A small action camera rests with its back on a gimbal's cradle. This part holds it there from the front, through flight vibration and 5 g landings, and must come off with a hand key so that the camera can be taken out. 500 a year.

The camera weighs 75 g and is 41 mm high. Take the middle of its height, on the vertical line through the lens, as datum. The lens is a cylinder 22 mm across that stands 7 mm out of the front face, centred 6 mm above the datum. A display starts 23.5 mm to one side of the lens's centre and must stay visible. The cradle has two M2.5 threads, 24 mm above and 24 mm below the datum, facing forward. It stops the camera from sliding up or down, but not sideways.

Since the cradle doesn't stop the camera sideways, the clamp uses the lens. A ring round it, with a 22.6 mm hole, leaves 0.3 mm all round, so the camera can't slide out even if the screws' grip slackens. At 5 g that is only 0.075 x 9.81 x 5 = 3.7 N.

The rest is a straight bar, 9 mm wide, from one screw to the other, with 2.9 mm holes 48 mm apart. The screws pass just above and below the camera and draw the bar against its front face. The ring is 29 mm across, 3.2 mm wide all round, and ends well short of the display. Small radii join it to the bar.

Everything lies in one plane, so the clamp is laser-cut from 2 mm aluminium sheet and anodised black, which also keeps glare away from the lens. It is thinner than the lens is tall and stays out of the view.

CAD program (build123d, mm):

```python
"""Camera clamp. The origin is the datum, on the camera's front face; y points down and z forward."""

import math
from build123d import *

FREE = {2: 2.4, 2.2: 2.6, 2.5: 2.9, 3: 3.4, 4: 4.5}  # ISO 273 medium, in moulded, routed and laser-cut pieces
LENS = (22, 7)
LENS_AT = (15.5, -6)
CLAMP_SCREWS, CLAMP_T = 48, 2

with BuildPart() as clamp:
    with BuildSketch() as outline:
        SlotCenterToCenter(CLAMP_SCREWS, 9, rotation=90)
        with Locations((0, LENS_AT[1])):
            Circle(LENS[0] / 2 + 3.5)
        fillet([v for v in outline.vertices() if abs(math.hypot(v.X, v.Y - LENS_AT[1]) - LENS[0] / 2 - 3.5) < 0.01 and abs(v.X) < 5], 2)
        with Locations((0, LENS_AT[1])):
            Circle(LENS[0] / 2 + 0.3, mode=Mode.SUBTRACT)
        with GridLocations(0, CLAMP_SCREWS, 1, 2):
            Circle(FREE[2.5] / 2, mode=Mode.SUBTRACT)
    extrude(amount=CLAMP_T)

result = clamp.part
```
